An electrical box hangs on the rear wall of a robot's turret. Please design the piece that closes its back and underside and carries the operator's screen.

Take x rearward from the turning axis, z up from the floor and y across. The wall's face is at x = 545. The box's two side plates have their inner faces 276 mm apart, centred on y = -10, and their outline runs through (852, 995), (852, 703), (660, 400) and (545, 400). A lid lies on top at z = 995.

The screen weighs 1.8 kg. Its body is 218 × 154 mm and reaches into the box, centred at z = 828. Its flange has four M5 clearance holes, 238 × 172 apart, and rests on a 3 mm bezel that lies against your part. Operators press on it all day. Twelve a year.

One bent sheet can follow the whole outline from lid to wall, so back, slope and floor need no seams between them. I choose 5 mm S235, cut by laser, with two bends of 8 mm inner radius. It is 276 mm wide and fits between the side plates, which are welded to its edges.

The thickness comes from the screen. Its four M5 screws need a thread, and 5 mm gives them one full diameter without weld nuts. That is ample for 1.8 kg and a pressing finger.

The window is 220 × 156 mm, which leaves 1 mm round the screen's body. Its edge stays 9 mm inside the line of the screws at the sides, so there is steel round each thread. A shallow panel seam is engraved across the slope at z = 450 while the sheet is still flat.

The model, in CadQuery:

```python
"""Box back."""

import cadquery as cq

SCORE = (1, 0.3)  # width and depth of an engraved seam


def inset(path, distance):
    """The corners of an open path, moved to its right."""
    normals = [cq.Vector(b[1] - a[1], a[0] - b[0]).normalized() for a, b in zip(path, path[1:])]
    mitres = [(a + b) / (1 + a.dot(b)) for a, b in zip(normals[:1] + normals, normals + normals[-1:])]
    return [(p[0] + m.x * distance, p[1] + m.y * distance) for p, m in zip(path, mitres)]


NEAR_Y = -215
FAR_Y = 195
HOUSE_END = 545
SKIRT_SEAM = 450
MIDDLE_Y = (NEAR_Y + FAR_Y) / 2
BOX_HALF, BOX_T, BOX_TOP = 143, 5, 1000
BOX_BACK = [(852, BOX_TOP - BOX_T), (852, 703), (660, 400), (HOUSE_END, 400)]
BEND_R = 8  # inner radius
SCREEN_Z = 828
SCREEN_SCREW_D = 5

# the bent sheet
inner = inset(BOX_BACK, BOX_T)
part = (
    cq.Workplane("XZ", origin=(0, MIDDLE_Y, 0))
    .polyline(BOX_BACK + inner[::-1])
    .close()
    .extrude(BOX_HALF - BOX_T, both=True)
)
for corners, radius in ((BOX_BACK[1:3], BEND_R + BOX_T), (inner[1:3], BEND_R)):
    for x, z in corners:
        part = part.edges(cq.selectors.NearestToPointSelector((x, MIDDLE_Y, z))).fillet(radius)

# the screen's window and screw holes
screen = cq.Workplane("YZ", origin=(BOX_BACK[0][0] - BOX_T, MIDDLE_Y, SCREEN_Z))
window = screen.rect(2 * 110, 2 * 78).extrude(BOX_T).edges("|X").fillet(4)
screw_holes = screen.rarray(2 * 119, 2 * 86, 2, 2).circle(SCREEN_SCREW_D / 2).extrude(BOX_T)
part = part.cut(window).cut(screw_holes)

# a panel seam, engraved in the sloping face
(x0, z0), (x1, z1) = BOX_BACK[1:3]
seam_x = x0 + (x1 - x0) * (SKIRT_SEAM - z0) / (z1 - z0)
seam = (
    cq.Workplane(cq.Plane(origin=(seam_x, MIDDLE_Y, SKIRT_SEAM), xDir=(0, 1, 0), normal=(z0 - z1, 0, x1 - x0)))
    .rect(2 * BOX_HALF, SCORE[0])
    .extrude(-SCORE[1])
)

result = part.cut(seam)
```
